Rain and dust must stay out where an outdoor rover's removable rear panel closes on a steel frame. Taking the panel's lower edge as zero height, the panel is 174 mm wide and 150 high with 8 mm corners, the frame's window is 152 wide with 5 mm corners and runs from 26 to 134 high, and six standoffs, 7.1 mm across, stand at 8 and 142 high, in the middle and 68 mm to either side, holding panel and frame 2 mm apart when the M4 screws are tight. The panel comes off for service now and then; 20 a year.

The gap is fixed at 2 mm by the standoffs, so the seal has to be soft enough to close to that without bowing a panel held by six small screws. Closed-cell foam, 3 mm thick when free, is squeezed by a third. The cells don't soak up water, and the foam springs back when the panel is taken off.

The outline follows the panel's edge and the opening follows the window. This uses all the land there is: 11 mm at the sides, 26 below and 16 above.

The holes are 7.5 mm, 0.4 over the standoffs, so the foam isn't pinched under them. At the upper screws 4.25 mm of foam remain on either side of the hole. This is the narrowest place of the seal.

At this number a cutting die isn't worth having, so the sheet is laser cut. It is glued to the panel and comes off with it.

The part in CadQuery (millimetres):

```python
"""Panel gasket. Stuck to the panel and drawn free; it is squeezed by a third, down to the standoffs.
y is the height above the ground, so the panel's lower edge lies at 166; z = 0 is the frame's face."""

import cadquery as cq

TUB_TOP = 319
END_HALF = 82
END_FLOOR = 185
LID_STANDOFF_D = 7.1
PANEL_HALF = END_HALF + 5
PANEL_BOTTOM = 166
PANEL_TOP = TUB_TOP - 3
PANEL_GASKET_T = 3
PANEL_WINDOW = [(END_HALF - 6, END_FLOOR + 7), (END_HALF - 6, 300)]
PANEL_SCREWS = [(x, z) for z in (PANEL_BOTTOM + 8, PANEL_TOP - 8) for x in (-68, 0, 68)]


def both_sides(half):
    """A symmetric outline from its right half."""
    return [*half, *[(-x, y) for x, y in reversed(half)]]


def rounded_plate(points, r):
    """A plate of the gasket's thickness below z = 0, with rounded corners."""
    return cq.Workplane("XY").polyline(points).close().extrude(-PANEL_GASKET_T).edges("|Z").fillet(r)


panel = rounded_plate(both_sides([(PANEL_HALF, PANEL_BOTTOM), (PANEL_HALF, PANEL_TOP)]), 8)
window = rounded_plate(both_sides(PANEL_WINDOW), 5)

result = (
    panel.cut(window)
    .faces(">Z")
    .workplane(origin=(0, 0, 0))
    .pushPoints(PANEL_SCREWS)
    .hole(LID_STANDOFF_D + 0.4)
)
```
